A toy quadcopter's motor drives its rotor at a quarter of motor speed, through a right angle. The rotor's acetal crown gear has 48 teeth, module 0.3, 20° pressure angle. We need the gear for the motor. Measure from the point where the two axes cross. The motor's plain 1.0 mm shaft comes in along its axis from a nose at 9.2 mm and ends at 4.7 mm. The crown's teeth lie between 7.05 and 7.95 mm out. Their tips come within 1.4 mm of the motor's axis and their roots lie 2.4 mm from it. Motor torque is 1.2 mN·m at most, speed about 36,000 rpm. The crown can shift slightly along its own axis, so the mesh must tolerate some change of depth. Nobody will oil it. Quantity: 200,000 a year.

A quarter of 48 gives 12 teeth. Moulded PA6 runs dry against acetal, and at this volume a mould makes such teeth far more cheaply than cutting.

The tip radius is 2.19 mm and the root radius 1.2 mm, which leaves about 0.2 mm at the crown's roots and tips. The crown's teeth reach deep so that the mesh survives a shift. Each gap between the pinion's teeth therefore has a round undercut below the involute.

The undercut narrows the tooth to 0.35 mm at a radius of 1.48 mm. With one tooth loaded at its tip, 1.2 / 2.19 = 0.55 N acts 0.71 mm above that neck. Over the 0.9 mm of face in mesh this gives about 21 N/mm², which nylon can carry.

The 0.96 mm bore presses on the 1.0 mm shaft and leaves 0.7 mm of wall under the teeth. A length of 3 mm gives the press fit its grip and covers the crown's teeth with room at both ends.

CAD program (FreeCAD, mm):

```python
"""Pinion. Its end nearer the rotor's axis lies on z = 0, 5.7 mm from the point where the two axes cross; +Z runs along the motor's axis toward the motor."""

import math
import FreeCAD as App
import Part
from FreeCAD import Vector

MODULE = 0.3
PINION_TEETH = 12
PRESSURE = 20
SHIFT = 0.3
BACKLASH = 0.04
PINION_TIP = 2.19
PINION_ROOT = 1.2
PINION_LENGTH = 3
PINION_BORE = 0.96
PINION_FORM, PINION_UNDERCUT = 1.72, [(1.48, 0.35), (PINION_ROOT, 0.5)]  # the involute starts above a round undercut (radius, tooth's thickness) that clears the crown's tips


def tooth_angle(radius):
    """Half the angle of a pinion's tooth at that radius, without backlash."""
    involute = lambda a: math.tan(a) - a
    pressure, pitch_r = math.radians(PRESSURE), MODULE * PINION_TEETH / 2
    here = math.acos(min(pitch_r * math.cos(pressure) / radius, 1))
    return (math.pi / 2 + 2 * SHIFT * math.tan(pressure)) / PINION_TEETH + involute(pressure) - involute(here)


def spline(points):
    curve = Part.BSplineCurve()
    curve.interpolate(points)
    return curve.toShape()


radii = [PINION_FORM + (PINION_TIP - PINION_FORM) * k for k in (0, 0.2, 0.55, 1)]
flank = [(r, tooth_angle(r) - BACKLASH / (MODULE * PINION_TEETH)) for r in radii]
undercut = [flank[0], *((r, thickness / 2 / r) for r, thickness in PINION_UNDERCUT)]
pitch = 2 * math.pi / PINION_TEETH
at = lambda r, a: Vector(r * math.cos(a), r * math.sin(a), 0)

edges = []
for k in range(PINION_TEETH):
    rising, falling = ([at(r, k * pitch + side * a) for r, a in flank] for side in (-1, 1))
    down, up = [at(r, k * pitch + a) for r, a in undercut], [at(r, (k + 1) * pitch - a) for r, a in undercut]
    edges += [
        spline(rising),
        Part.LineSegment(rising[-1], falling[-1]).toShape(),
        spline(falling),
        Part.Arc(*down).toShape(),
        Part.LineSegment(down[-1], up[-1]).toShape(),
        Part.Arc(*up).toShape(),
    ]

profile = Part.Face(Part.Wire(Part.sortEdges(edges)[0]))
pinion = profile.extrude(Vector(0, 0, PINION_LENGTH))
pinion = pinion.cut(Part.makeCylinder(PINION_BORE / 2, PINION_LENGTH))

# the bore's rim at the motor's end
rim = [
    e for e in pinion.Edges
    if isinstance(e.Curve, Part.Circle)
    and len(e.Vertexes) == 1
    and abs(e.Curve.Radius - PINION_BORE / 2) < 1e-6
    and abs(e.CenterOfMass.z - PINION_LENGTH) < 1e-6
]
pinion = pinion.makeChamfer(0.15, rim)

result = pinion
Part.show(result)
```
